Inside a floor scrubber's dirty-water tank, this basket catches debris larger than 5 mm, and the operator takes it out by hand every day to rinse it. The water falls from a 30 mm hole in the underside of a level plastic pipe, 38 mm outside, whose plugged end is the datum: the hole is centred 46 mm from it, two 5 mm holes in the pipe's top lie at 14.5 and 77.5 mm, and the tank's floor is 57 mm below the pipe's axis. It must not slide off as the machine brakes, has to leave through a 250 × 270 mm opening above, stands in detergent and grit, and is needed 1,500 times a year.

Daily handling without tools suggests hanging the basket on the pipe itself. It is cut as a cross from 1 mm stainless 304, which needs no coating in the dirty water, and its four walls are folded up.

The two end walls stand 76 mm high, and each has an eye 38.4 mm wide for the pipe. A tooth 4 mm wide at the top of each eye drops 2.7 mm into a hole in the pipe and stops the basket from sliding. The eye leaves 4.4 mm under the pipe, so the basket can be lifted off its teeth and drawn over the pipe's end.

In plan it is 64 × 76 mm, so it passes the opening easily. Its floor hangs about 52 mm below the pipe's axis, clear of the tank.

Slots 3 mm wide in the floor and the two lower walls let the water out. The corners are left open by about 3 mm, which also spares any welding.

Raw edges and square corners in 1 mm sheet can cut the hand that lifts and rinses the basket. The walls' eight upper corners are therefore rounded to 5 mm, and all edges are deburred on both faces while the sheet is still flat, those of the eyes and slots too.

The part in FreeCAD (millimetres):

```python
"""Debris basket. A slotted tray that hangs by its two tall walls on the inlet pipe. A tooth in each eye drops into the pipe; it is lifted before it slides off.
The origin is the middle of the floor's underside, 46 mm from the pipe's plugged end and 52.2 mm below its axis; x runs along the pipe and z points up."""

import FreeCAD as App
import Part
from FreeCAD import Vector

PIPE_D = 38
BASKET = (64, 76, 62)
BASKET_T = 1
BASKET_EYE_Z = 52
BASKET_TOOTH = (4, 2.5)
BASKET_CORNER_R = 5  # spares the hand; all edges are deburred too, before folding


def rounded(span, depth, height, z, r):
    """A block that stands on z, with its two lower edges along y rounded."""
    block = Part.makeBox(span, depth, height, Vector(-span / 2, -depth / 2, z))
    lower = [e for e in block.Edges if abs(e.CenterOfMass.z - z) < 1e-6 and abs(e.CenterOfMass.y) < 1e-6]
    return block.makeFillet(r, lower)


def folded(span, depth, height, t, inside=1):
    """Sheet t thick, folded to a floor and two walls span apart over all, with inside radii of so many thicknesses."""
    outer = rounded(span, depth, height, 0, (inside + 1) * t)
    return outer.cut(rounded(span - 2 * t, depth + 2, height, t, inside * t))


def slot(a, b, d, way):
    """A slot d wide with its end arcs centred on a and b, drawn out along way."""
    along = (b - a).normalize() * (d / 2)
    side = along.cross(way).normalize() * (d / 2)
    edges = [
        Part.LineSegment(a + side, b + side).toShape(),
        Part.Arc(b + side, b + along, b - side).toShape(),
        Part.LineSegment(b - side, a - side).toShape(),
        Part.Arc(a - side, a - along, a + side).toShape(),
    ]
    return Part.Face(Part.Wire(edges)).extrude(way)


length, width, height = BASKET
t, gap = BASKET_T, 3

tall = folded(length, width - 2 * gap, BASKET_EYE_Z + 24, t)
low = folded(width, length - 2 * gap, height, t).rotated(Vector(0, 0, 0), Vector(0, 0, 1), 90)
basket = tall.fuse(low).removeSplitter()
corners = [e for e in basket.Edges if e.Length < 2 * t and e.CenterOfMass.z > height - t]
basket = basket.makeFillet(BASKET_CORNER_R, corners)  # the walls' upper corners

eye = slot(Vector(-length, 0, BASKET_EYE_Z - 4), Vector(-length, 0, BASKET_EYE_Z), PIPE_D + 0.4, Vector(2 * length, 0, 0))
tooth = Part.makeBox(
    2 * length + 2, BASKET_TOOTH[0], 2 * BASKET_TOOTH[1],
    Vector(-length - 1, -BASKET_TOOTH[0] / 2, BASKET_EYE_Z + PIPE_D / 2 - BASKET_TOOTH[1]),
)
basket = basket.cut(eye.cut(tooth))

slots = []
for k in range(6):
    x = 8 * (k - 2.5)
    reach = (52 - 3) / 2
    slots.append(slot(Vector(x, -reach, 0), Vector(x, reach, 0), 3, Vector(0, 0, t)))
    reach = (44 - 3) / 2
    slots.append(slot(Vector(x, -width, height / 2 - reach), Vector(x, -width, height / 2 + reach), 3, Vector(0, 2 * width, 0)))

result = basket.cut(slots)
Part.show(result)
```
